- Function: rear skin of a cabinet and of the switchgear housing on its deck. Rack units are fitted through it.
- Datum: x from the centre line, z from the workshop floor.
- It covers x = ±400 mm from z = 140 to the housing's top at z = 1,125.
- Rack units: bodies 440 mm wide, the lower from z = 192 to 547, the upper from z = 551 to 684. Their ears bear on this part's outside.
- Rails behind it have M6 threads at x = ±232.5, at z = 230, 509, 589 and 646. They hold the units' ears; the lower unit stands on the cabinet's floor, the upper on a shelf.
- A removable cover, 720 × 326 mm, centred at z = 958, closes the way to the switchgear. It needs M5 threads at x = ±348, z = 847 and 1,069.
- Yearly need: 120.

The wall spans cabinet and housing in one piece, which ties the two together and saves a joint at deck height. Floor and shelf bear the rack units' weight, and the rails behind take their screws, so 1.5 mm DC01 is enough. It is laser-cut flat, 800 × 985 mm.

The rack opening is 450 × 494 mm. The 440 mm bodies pass with 5 mm on each side, and one opening serves both units. Eight 7 mm holes let the M6 screws through to the rails with room for alignment.

The opening to the switchgear is 672 × 278 mm, so the cover laps it by 24 mm all round. Four 6.4 mm holes in that border take self-clinching M5 nuts, because 1.5 mm sheet is too thin for a thread. A strip 134 mm high between the openings keeps the wall stiff.

The part in CadQuery (millimetres):

```python
"""Rear wall."""

import cadquery as cq

CLINCH_HOLE = 6.4
WIDTH = 800
DEPTH = 1040
SILL = 140
HOOD_TOP = 1125
SHEET = 1.5
STOUT_SHEET = 2
SECTION = 40
PAD = (110, 90, 10)
FRAME_LOW = SILL + PAD[2]
FLOOR_Z = FRAME_LOW + SECTION + STOUT_SHEET
PANEL_LAP = 24
REAR_PANEL, REAR_PANEL_Z = (720, 326), 958  # over the switchgear
RACK_HOLES = 465
RACK_OPENING = 450
CHILLER_H = 355
LASER_H = 133
SHELF_H = 359


def front(y, z=0):
    """A plane square to y, with x to the right and z up; its normal points to the front."""
    return cq.Workplane("XZ", origin=(0, y, z))


def opening(width, height, z, corner):
    """A cutter for a rounded opening centred at height z."""
    return front(DEPTH, z).rect(width, height).extrude(SHEET).edges("|Y").fillet(corner)


RACK_UNITS = ((FLOOR_Z, CHILLER_H), (FLOOR_Z + SHELF_H, LASER_H))


def rack_heights(height):
    return (38, height - 38)


def rack_screws():
    return [(side * RACK_HOLES / 2, low + z) for low, height in RACK_UNITS for side in (-1, 1) for z in rack_heights(height)]


def panel_screws(size, rows):
    width, height = size[0] - PANEL_LAP, size[1] - PANEL_LAP
    return [(side * width / 2, height * (k / (rows - 1) - 0.5)) for side in (-1, 1) for k in range(rows)]


def rear_screws():
    return panel_screws((REAR_PANEL[0], REAR_PANEL[1] - 80), 2)


wall = (
    front(DEPTH, (SILL + HOOD_TOP) / 2)
    .rect(WIDTH, HOOD_TOP - SILL)
    .extrude(SHEET)
    .edges("|Y").edges("<Z").fillet(10)
    .edges("|Y").edges(">Z").fillet(4)
)

# openings for the switchgear and the rack units
wall = wall.cut(opening(REAR_PANEL[0] - 2 * PANEL_LAP, REAR_PANEL[1] - 2 * PANEL_LAP, REAR_PANEL_Z, 10))
wall = wall.cut(opening(RACK_OPENING, SHELF_H + LASER_H + 2, FLOOR_Z + (SHELF_H + LASER_H) / 2, 2))

wall = wall.cut(front(DEPTH, REAR_PANEL_Z).pushPoints(rear_screws()).circle(CLINCH_HOLE / 2).extrude(SHEET))
wall = wall.cut(front(DEPTH).pushPoints(rack_screws()).circle(3.5).extrude(SHEET))

result = wall
```
